Design the piece that lies between six screw heads and a robot's cast aluminium upper arm, at the shoulder joint. The aluminium must not be pressed beyond 150 MPa.

All positions are from the joint axis. The screws are M14 socket heads, 21 mm across, each tightened to 72 kN. They stand at 50 mm radius, at 60°, 90°, 120°, 240°, 270° and 300°. The arm's machined seat is flat and 135 mm across. A grease plug and an earth lug occupy the middle out to 30 mm radius and must stay accessible. A 10 mm pin hole passes through the arm at 58 mm radius and 318°; close it from this side.

The joint reverses constantly, with peaks of 1,029 Nm. It sits inside a closed arm, dry. We build 300 a year.

A bare head bears on π/4 × (21² - 15.5²) = 158 mm², so 72 kN would press the aluminium at 456 MPa. Separate washers don't fit: the screws are only 25.9 mm apart within each group of three, and an M14 washer is 28 mm across.

One S355 ring, 8 mm thick, serves all six. If the load spreads at 45°, three screws share about 1,900 mm², which gives 216,000 / 1,900 = 114 MPa.

The 70 mm bore clears the plug and lug. The 130 mm outside fits the seat and reaches 2 mm past the pin hole. Both edges leave 7.25 mm of steel beside the 15.5 mm screw holes. The pattern is symmetrical, so the ring fits either way up. It is laser-cut from plate, tumbled and blackened; nothing needs machining.

The part in CadQuery (millimetres):

```python
"""J2 clamp ring."""

import math
import cadquery as cq

CLEARANCE = {3: 3.4, 4: 4.5, 5: 5.5, 6: 6.6, 8: 9, 10: 11, 12: 13.5, 14: 15.5}

CARRIER_SCREW = 14
CARRIER_R = 50
CLAMP_RING = (70, 130)  # bore, outside
CARRIER_ANGLES = (60, 90, 120, 240, 270, 300)
CLAMP_RING_THICK = 8  # steel rings spread the carrier screws' load on the upper arm


def polar(r, angle):
    return r * math.cos(math.radians(angle)), r * math.sin(math.radians(angle))


def clamp_ring_blank():
    """Lies under the carrier screws' heads, and covers the dowel's hole"""
    return (
        cq.Workplane("XY")
        .circle(CLAMP_RING[1] / 2)
        .circle(CLAMP_RING[0] / 2)
        .pushPoints([polar(CARRIER_R, angle) for angle in CARRIER_ANGLES])
        .circle(CLEARANCE[CARRIER_SCREW] / 2)
    )


result = clamp_ring_blank().extrude(CLAMP_RING_THICK)
```
